1,000 a year: the trailing arm that carries a robot's drive wheel and gearmotor and swings ±4.5°. Datum is the wheel's axle, in the arm's middle plane; x rearward, z up.

- Pivot at x −250, z 0: 12 mm pin in two flanged bushes, 14 outside, 12 long, flange 1, in a clevis 34.3 wide.
- Axle: two 6004 bearings (42 × 12), inner rings 5 apart; the outer rings need a little end float.
- Gearmotor on the inner face, four M5 at ±21, ±21, with a 42 mm register 1.2 high.
- Spring, 451 N, above x −100; its seat, underside at z 14, stands on an M8 set screw, adjusted from below.
- Limit screw, 12 mm shank, passes vertically at x −190; a 30 mm rubber ring above its head, top at z −8.3, meets the arm from below.
- Rubber stop above the axle, 35 across, underside at z 52.7.

The wheel's middle is 36.5 outboard. It carries 310 N, and 1,200 N for a moment on thresholds.

Bearings, bushes and gearmotor must line up in one piece, so I mill the arm from 6061-T6, with outline and through bores cut from one side. It is 32 wide: with two 1 mm flanges it runs in the 34.3 clevis with 0.3 play.

The bearing seats are 42.01 and separated by a 4.8 mm shoulder. It hides the second seat from the first side, so I turn the arm over for that one and centre it on the shoulder's 37 mm bore. Against the 5 mm between the inner rings, the shoulder leaves the outer rings 0.2 of end float. The inner seat's mouth also takes the gearmotor's register.

Round the axle the arm is 64 high, to hold the gearmotor's screws. Ahead of it the arm thins to 24, which gives the M8 set screw three diameters of thread.

The limit screw's hole is 20, so its shank has 4 mm all round for the arm's tilt. There the arm is weakest, with 12 mm of width left. The pivot's 180 N at 60 mm bend it to 9 MPa, and at 150 mm the arm beside the set screw to 12. The rubber stop takes threshold loads over the axle; the twist from the wheel's offset and the push along the arm still reach the slender part. On a threshold the twist is 1,200 N × 36.5 mm, or 43.8 N·m. If each 6 × 24.5 rib beside the hole had to take half of it alone, that would shear the rib to 88 MPa. The alloy yields in shear at some 160, which leaves room for the push.

CAD program (CadQuery, mm):

```python
"""Swing arm, about the wheel's axle in the arm's middle plane: x rearward, y up (the brief's z), z across the arm."""

import cadquery as cq

SIDES = (-1, 1)
CORNERS = [(i, j) for i in SIDES for j in SIDES]
ARM_T = 32
PIVOT = (-250, 0)
SPRING_X, SEAT_Y, BELLY_Y, LIMIT_X, LIMIT_Y, LIMIT_HOLE, ARM_TOP = -100, 8, -16, -190, -2.5, 20, 22
ARM_OUTLINE = [(-265, -15, 14), (-226, -15, 12), (-212, LIMIT_Y, 10), (-168, LIMIT_Y, 10), (-148, BELLY_Y, 12), (-62, BELLY_Y, 30), (-30, -32, 16), (32, -32, 14),
               (32, 32, 14), (-30, 32, 16), (-66, SEAT_Y, 16), (-130, SEAT_Y, 16), (-158, ARM_TOP, 16), (-265, ARM_TOP, 18)]
BEARING_D = 42
SHOULDER_W = 4.8
SHOULDER_D = 37
BEARING_SEAT = BEARING_D + 0.01
BUSH_D = 14
GEAR_BOLTS = [(i * 21, j * 21) for i, j in CORNERS]
PRELOAD_M = 8

arm = cq.Workplane("XY").polyline([p[:2] for p in ARM_OUTLINE]).close().extrude(ARM_T / 2, both=True)
for u, v, r in ARM_OUTLINE:
    arm = arm.edges("|Z").edges(cq.selectors.NearestToPointSelector((u, v, 0))).fillet(r)

arm = arm.faces(">Z").workplane(origin=(0, 0, 0)).hole(SHOULDER_D)
for side in ("<Z", ">Z"):
    arm = (
        arm.faces(side).workplane(origin=(0, 0, 0))
        .cskHole(BEARING_SEAT, BEARING_D + 0.8, 90, depth=(ARM_T - SHOULDER_W) / 2)
        .faces(side).workplane(origin=(*PIVOT, 0))
        .cskHole(BUSH_D, BUSH_D + 0.8, 90, depth=ARM_T / 2)
    )
arm = arm.faces(">Z").workplane(origin=(0, 0, 0)).pushPoints(GEAR_BOLTS).hole(5.5)

# the spring's preload screw and the limit's hole, down through the arm
top = cq.Workplane("ZX", origin=(0, ARM_TOP, 0))
arm = arm.copyWorkplane(top).pushPoints([(0, SPRING_X)]).hole(PRELOAD_M)
arm = arm.copyWorkplane(top).pushPoints([(0, LIMIT_X)]).hole(LIMIT_HOLE)

result = arm
```
